A hoop clamp's lever rocks on this pin at the foot of a drum pedal. Measured from the outer face of the near ear, the cast aluminium ears have a 5 mm hole, from 0 to 4.5 mm in the near one and from 25.5 mm to a blind end at 33 mm in the far one. A 3 mm hole behind that end lets a punch drive the pin out for repair. The lever between the ears is a little over 19 mm wide at the pivot, bored 5.2 mm, and must turn freely while the pin stays still. With the clamp tight it pushes the pin upward with 1,900 N. The pin goes in from the near side and may not stand out there. One goes into each of 30,000 pedals a year.

The pin must grip in both ears and run free in the lever, and the bores allow that with one diameter. At 5.04 mm it has 0.04 mm of interference in the ears and 0.16 mm of clearance in the lever. Nearly the whole pin slides through the near ear, which can loosen its hole. So the end that goes in last has a knurl of 24 sharp ridges, 5.2 mm over their tips, to bite there. It runs from 0.8 to 4 mm, inside the 4.5 mm ear and clear of the lever.

It is 30 mm long. Flush with the near ear, it reaches 4.5 mm into the far one, the same length on both sides, and leaves 3 mm of hole beyond it. Both ends have 0.5 mm chamfers, so it starts easily.

In double shear the load gives 1,900 / (2 × 19.6) = 48 MPa. Bending is the harsher case. It depends on where the lever bears along the pin, and is to be tested at full clamp force. Each ear takes 950 N, and the pin's section modulus is 12.3 mm³. If the lever bears only at its two edges, 3.1 mm from the middles of the ears, the stress is 950 × 3.1 / 12.3 = 240 MPa. Its bore is cored open underneath for 4.4 mm in the middle. If it bears evenly on the rest of its width, the arm is 6.8 mm and the stress 950 × 6.8 / 12.3 = 530 MPa. A pin of plain C10C, which yields at some 300 to 400 MPa, could bend. So I make it of a boron steel, 23MnB4, quenched and tempered to yield at 900 MPa or more, 1.7 times the higher stress.

I cut it off and chamfer it in a cold header, with a short knurl at the end that goes in last, then quench and temper it and nickel plate it.

CAD program (FreeCAD, mm):

```python
"""Pivot pin, of 23MnB4, quenched and tempered. z counts from the near ear's outer face."""

import FreeCAD as App
import Part
from FreeCAD import Vector

PRESS = 0.04
PIVOT_D = 5
PIVOT_L = 30
KNURL_D = 5.2  # over the ridges' tips
KNURL_Z = (0.8, 4)  # within the near ear
RIDGES = 24


def pin(d, length, edge=0.5):
    body = Part.makeCylinder(d / 2, length)
    rims = [e for e in body.Edges if isinstance(e.Curve, Part.Circle)]
    return body.makeChamfer(edge, rims)


def knurl(d, start, end, ridges, size=0.4):
    """Square bars sunk in the pin, so that one corner of each stands out as a ridge."""
    r = (d - size) / 2
    half = size / 2
    corners = [
        Vector(r + half, 0, start),
        Vector(r, half, start),
        Vector(r - half, 0, start),
        Vector(r, -half, start),
    ]
    square = Part.Face(Part.makePolygon(corners + corners[:1]))
    bar = square.extrude(Vector(0, 0, end - start))
    return [bar.rotated(Vector(0, 0, 0), Vector(0, 0, 1), (180 + 360 * i) / ridges) for i in range(ridges)]


result = pin(PIVOT_D + PRESS, PIVOT_L).fuse(knurl(KNURL_D, *KNURL_Z, RIDGES)).removeSplitter()
Part.show(result)
```
